- Measures hole depth on a 300 mm caliper: it moves with the slider and comes out of the beam's end.
- Datum with the jaws closed: x = 0 at the outside measuring face, y = 0 centre line, z = 0 the beam's back.
- Runs in a groove in the beam, 3.175 mm wide and 2.1 mm deep from z = 0, open at x = 365.
- Lies on the slider's floor at z = 0, which ends at x = 54.5. Two M1.6 screws come from behind at x = 42 and 50, through 1.8 mm holes, and reach z = 1.85.
- Its tip must be set flush with x = 365 at assembly.
- Must enter a 4 mm hole; comes out 300 mm; pushed endwise with about 5 N.
- Coolant, and wear at the tip. 8,000 a year.

The groove and the 4 mm hole set the section. At 3 x 1.9 mm the rod has 0.09 mm of play each side and measures 3.55 mm across its corners. Fully out, with its tip free, it buckles at about 9 N (π²EI/4L²), against the 5 N push.

I cut it from 420 stainless strip, tap it, harden it, and grind the edges and tip. One thickness throughout keeps it a flat part. It starts at x = 38, 4 mm behind the first screw, and is 327 mm long. The M1.6 threads go right through, and the screws end 0.05 mm short of the far face, so they can't rub in the groove. Their clearance holes in the slider give 0.1 mm either way for setting the tip flush.

The last 10 mm is cut back on one side to 2 mm wide, for narrower holes and for getting past a corner radius.

The part in CadQuery (millimetres):

```python
"""Depth rod."""

import cadquery as cq

BEAM_END = 365
ROD_SCREWS = [(42, 0), (50, 0)]
SCREW_D = 1.6
ROD_W, ROD_TIP_L, ROD_TIP_W = 3, 10, 2
ROD_START, ROD_T = 38, 1.9

side, tip, neck = ROD_W / 2, ROD_TIP_W - ROD_W / 2, BEAM_END - ROD_TIP_L
rod_corners = [(ROD_START, -side), (BEAM_END, -side), (BEAM_END, tip), (neck, tip), (neck, side), (ROD_START, side)]

rod = (
    cq.Workplane("XY")
    .polyline(rod_corners)
    .close()
    .extrude(ROD_T)
    .edges(cq.selectors.NearestToPointSelector((neck, tip, ROD_T / 2)))
    .fillet(0.8)
    .faces(">Z")
    .workplane(origin=(0, 0, 0))
    .pushPoints(ROD_SCREWS)
    .hole(SCREW_D)
)

result = rod
```
